This is the turning top of a drone's outrunner motor. It joins shaft, magnet ring and propeller hub.

Heights are from the upper bearing's top face, z = 0:
- Shaft: 8 mm, pushed in from above. Its 11 mm head rests on the bell's top at z = 8 and centres the hub there.
- Bearing: only the inner ring, 11.5 mm across, may be touched. All round it stands still at z = 0.
- Windings: up to z = 2.5, between radii 19.8 and 29.4 mm.
- Steel magnet ring: 74 mm outside, shoulder at z = 0, then a knurled spigot 72.08 mm across and 3 mm high.
- Hub: held by two M4 screws 10 mm from the axis. Two M5 screw tips stand 0.5 mm below it, 21 mm out, at right angles to these.
- 2.4 N m, 85 N of lift, 5,600 rpm; up to 60 K warmer than at assembly.
- Cooling air must get through.
- 3,600 a year.

The bell is turned in 6061 for lightness and true running, then drilled and anodised.

Its ceiling is at z = 3.5, 1 mm above the windings, which leaves a web 3.9 mm thick at its inner edge and 2.8 mm at the rim. Inside the windings a boss of 16.5 mm radius comes down to z = 0.8, so the M4 threads there are 7.2 mm deep. A smaller step, 11 mm across, goes on to z = 0 and meets only the bearing's inner ring.

The bore is 7.97 mm, a press fit, but the lift doesn't depend on it: the bell pushes up against the shaft's head. The magnet ring is pressed into a 72 mm recess. At 60 K warmer, aluminium outgrows steel there by about 0.05 mm, so some of the 0.08 mm interference remains, and the knurl helps.

Six 9 mm vents lie on a 44 mm circle. Two of them also make room for the M5 tips.

CAD program (OpenSCAD, mm):

```openscad
// Bell. The upper bearing's top face, the brief's z = 0, lies at z = 43 here.

$fn = 96;

MOTOR_D = 74;
RING_STEP = 72;
BELL_Z = 43;
BELL_TOP = 51;
STATOR_Z = 25;
STATOR_H = 18;
SHAFT_D = 8;
VENTS = 6;  // the two vents under the hub make room for the pivot screws' tips
VENT_D = 9;
VENT_R = 22;
HUB_SCREW_Y = 10;
HUB_SCREW_D = 4;

STATOR_TOP = STATOR_Z + STATOR_H;
CEILING = BELL_Z + 3.5;
BELL_HOLE = SHAFT_D - 0.03;
CEILING_FILLET = 0.2;
eps = 0.01;

// A quarter arc from +x to +y around c.
function quarter(c, r, n = 12) =
    [for (k = [0 : n]) c + r * [cos(90 * k / n), sin(90 * k / n)]];

// The top from the middle out, the rim's groove, and the boss under the ceiling.
module bell_profile() {
    r = MOTOR_D / 2;
    top = [[15, BELL_TOP], [15.5, BELL_TOP - 0.5], [r - 1, BELL_TOP - 1.7], [r, BELL_TOP - 2.7]];
    groove = [[r, CEILING + 0.9], [r - 0.4, CEILING + 0.9], [r - 0.4, CEILING + 0.3], [r, CEILING + 0.3]];
    boss = [[16.5, CEILING], [16.5, STATOR_TOP + 0.8], [5.5, STATOR_TOP + 0.8], [5.5, STATOR_TOP]];
    polygon(concat(
        [[BELL_HOLE / 2, BELL_TOP]],
        top,
        groove,
        [[r, BELL_Z], [RING_STEP / 2, BELL_Z]],
        quarter([RING_STEP / 2 - CEILING_FILLET, CEILING - CEILING_FILLET], CEILING_FILLET),
        boss,
        [[BELL_HOLE / 2, STATOR_TOP]]
    ));
}

module hole(d) {
    translate([0, 0, BELL_Z - eps])
        cylinder(d = d, h = BELL_TOP - BELL_Z + 2 * eps);
}

module bell() {
    difference() {
        rotate_extrude($fn = 192) bell_profile();
        for (y = [HUB_SCREW_Y, -HUB_SCREW_Y])
            translate([0, y, 0]) hole(HUB_SCREW_D);
        for (k = [0 : VENTS - 1])
            rotate([0, 0, 360 * k / VENTS]) translate([VENT_R, 0, 0]) hole(VENT_D);
    }
}

bell();
```
